People lift a 34 kg walking robot by a rubber-covered handle on its back, and this is the load-bearing core inside the rubber. It is fixed between two upright bracket faces that look at each other 112 mm apart, are 38 mm high and end 119 mm behind the waist axis; the trunk's cover comes to about 92 mm. The middle of the grip lies 256 mm behind that axis at the brackets' mid-height, wide enough for a gloved hand, and must bear 1,000 N upward, three times the robot's weight, without bending for good. The rubber leaves room for a core no thicker than 5 mm, and 200 are needed a year.

Each leg of the handle is a cantilever that carries 500 N. A strip on edge puts its height where the bending is, so the core is a 4 mm strip bent to a U.

The slimmest place lies 150 mm behind the waist axis, where the strip is 9 mm high. The bending stress there is 500 × 106 / 54 mm³ = 980 MPa. That rules out aluminium and mild steel. 42CrMo4 hardened to 38 HRC yields at about 1,050 MPa. That is only 7% more, so 38 HRC is the least to accept.

The blank is laser-cut, rolled to shape while soft, tapped, then hardened and blackened. The legs spread toward the grip, where the U is about 130 mm wide outside.

At the roots the strip widens to 34 mm, to spread five M3 threads a side. The moment on them, 500 N × 151 mm, loads the worst screw with about 1.7 kN.

The part in FreeCAD (millimetres):

```python
"""Handle core. A hardened strip on edge, which bears the robot's weight three times over.

The waist axis is x = y = 0, and behind it is -X. Z is up, with the brackets' mid-height at z = 346."""

import math
import FreeCAD as App
import Part
from FreeCAD import Vector

Y = Vector(0, 1, 0)
FAR = 400
HANDLE_Z = 346
HANDLE_Y = 56
HANDLE_T = 8
HANDLE_END = -260
CORE_T = 4
HANDLE_PLAN = ((-80, HANDLE_Y - CORE_T / 2), (-128, HANDLE_Y - CORE_T / 2, 44), (HANDLE_END + HANDLE_T / 2, 70, 54))
CORE_HEIGHTS = ((-94, 17), (-105, 17), (-118, 7), (-150, 4.5), (-190, 7), (HANDLE_END, 7))


def outline(*corners):
    """A face in (x, y) through corners (u, v) or (u, v, radius)."""
    points, radii = [Vector(c[0], c[1], 0) for c in corners], [c[2] if len(c) > 2 else 0 for c in corners]
    turns = []
    for i, (p, r) in enumerate(zip(points, radii)):
        a, b = (points[i - 1] - p).normalize(), (points[(i + 1) % len(points)] - p).normalize()
        half = a.getAngle(b) / 2
        back = r / math.tan(half)
        turns.append((p + a * back, p + (a + b).normalize() * (r / math.sin(half) - r) if r else None, p + b * back))
    return joined(turns)


def joined(turns):
    edges = []
    for (start, middle, end), following in zip(turns, turns[1:] + turns[:1]):
        if middle is not None:
            edges.append(Part.Arc(start, middle, end).toShape())
        if (following[0] - end).Length > 1e-6:
            edges.append(Part.LineSegment(end, following[0]).toShape())
    return Part.Face(Part.Wire(edges))


def upward(face, z0, z1):
    """Extrudes a face in (x, y) from z0 to z1."""
    return face.translated(Vector(0, 0, z0)).extrude(Vector(0, 0, z1 - z0))


HANDLE_BOLTS = [(x, HANDLE_Z + z) for x, z in ((-100, 13), (-112, 6), (-99, 0), (-112, -6), (-100, -13))]


def handle_strip(thick, z0, z1):
    middle = outline(*HANDLE_PLAN, *[(c[0], -c[1], *c[2:]) for c in HANDLE_PLAN[::-1]])
    outer = upward(middle.makeOffset2D(thick / 2), z0, z1)
    inner = upward(middle.makeOffset2D(-thick / 2), z0, z1)
    return outer.cut(inner)


def handle_side(heights):
    """The side view in (x, z), extruded across the whole width."""
    points = [Vector(x, -FAR, HANDLE_Z + h) for x, h in heights]
    points += [Vector(x, -FAR, HANDLE_Z - h) for x, h in heights[::-1]]
    return Part.Face(Part.makePolygon(points + points[:1])).extrude(Y * (2 * FAR))


def handle_core_blank():
    return handle_strip(CORE_T, HANDLE_Z - 20, HANDLE_Z + 20).common(handle_side(CORE_HEIGHTS))


blank = handle_core_blank()

# Each M3 hole goes through both sides of the strip
holes = [Part.makeCylinder(3 / 2, 2 * FAR, Vector(x, -FAR, z), Y) for x, z in HANDLE_BOLTS]
core = blank.cut(holes)

result = core
Part.show(result)
```
